- Guards the place where a servo motor's shaft leaves its front cover. A sealed bearing sits behind it; together they must reach IP64.
- Shaft: 20.01 across, 4,000 rpm, either way.
- Seat in the aluminium cover: 35 H7, 3.5 deep, ending at a shoulder with a 33 bore.
- A customer's hub turns 1 mm in front of the seat's mouth, so nothing may stand out.
- No upkeep for the motor's life, and nothing that can run dry.
- 3,000 a year.

At 4,000 rpm the shaft's surface moves at 4.2 m/s, and a rubbing lip without oil would wear there. IP64 asks only for dust and splashes, so I use a narrow gap packed with grease.

The bore is 20.3 mm, 0.15 mm clear of the shaft all round. Two grooves, 0.8 mm wide and 1 mm deep, hold the grease. Three lands of at least 0.6 mm remain.

The ring is 3.5 mm long and fills its seat without standing out. It is 35.06 h7 outside, so at the tolerance limits it still grips by 0.01 to 0.06 mm. A 0.5 mm chamfer leads it in.

It is turned from 6061 bar in one holding, which keeps bore and outside concentric. Being aluminium like the cover, it keeps its grip when warm.

The part in CadQuery (millimetres):

```python
"""Gap ring. A gap seal whose grooves are packed with grease. With the sealed bearing behind it, it keeps dust and splashes out (IP64), and has no lip to run dry."""

import cadquery as cq

LEAD_IN = 0.5
FLANGE_RECESS = 1
FLANGE_WEB = 4.5
SEAL_SEAT_D = 35
SEAL_GAP = 0.15
GAP_RING_PRESS = 0.06
GREASE_GROOVES, GREASE_W, GREASE_DEPTH, GREASE_PITCH = 2, 0.8, 1, 1.4  # in the gap ring's bore
FRONT_BEARING = (20, 27, 42, 12)
GAP_RING_L, GAP_RING_BORE = FLANGE_WEB - FLANGE_RECESS, FRONT_BEARING[0] + 2 * SEAL_GAP
GREASE_AT = [(GAP_RING_L - GREASE_W) / 2 + (k - (GREASE_GROOVES - 1) / 2) * GREASE_PITCH for k in range(GREASE_GROOVES)]

ring = (
    cq.Workplane("XY")
    .circle((SEAL_SEAT_D + GAP_RING_PRESS) / 2)
    .extrude(GAP_RING_L)
    .faces(">Z").edges().chamfer(LEAD_IN)
    .faces(">Z").workplane().hole(GAP_RING_BORE)
)
for z in GREASE_AT:
    groove = cq.Workplane("XY", origin=(0, 0, z)).circle(GAP_RING_BORE / 2 + GREASE_DEPTH).extrude(GREASE_W)
    ring = ring.cut(groove)

result = ring
```
